A planet carrier floats endwise in our gearbox and needs something to rub on at each end instead of metal on metal. It measures 17.8 mm over its two flat faces, both 55 mm in diameter. It turns between two 56 mm recesses whose floors are 21.2 mm apart; the shallower one is 2.55 mm deep. In one floor are three 8 mm pin holes centred 25.5 mm from the axle.

The gears are spur gears and make no thrust, so the load is only the carrier's weight, a few newtons, when the unit stands on end, plus jolts. Rubbing speed is up to 806 rpm, in gear grease. Total end play should be about 0.4 mm. The same piece should serve both ends; that is 4,000 a year.

With so little load, a plain loose ring will do. Acetal slides well on steel even when the grease is thin, and at 806 rpm the rubbing speed is about 2.2 m/s. It is turned on the end of a tube and parted off, which wastes little material.

The thickness comes from the gap: 21.2 - 17.8 - 0.4 = 3.0 mm, so 1.5 mm for each ring. That sits inside the shallower recess.

The outside is 55.7 mm, free to turn in the 56 mm recess but kept central by it. The bore is 48 mm, which leaves a band nearly 4 mm wide under the carrier's rim and bridges the pin holes. The edges of one face have 0.3 mm chamfers; that face goes to the recess floor, where it clears the corner.

The model, in CadQuery:

```python
"""Thrust ring."""

import cadquery as cq

THRUST_D, THRUST_BORE, THRUST_T = 55.7, 48, 1.5

result = (
    cq.Workplane("XY")
    .circle(THRUST_D / 2)
    .circle(THRUST_BORE / 2)
    .extrude(THRUST_T)
    .faces(">Z")
    .edges()
    .chamfer(0.3)
)
```
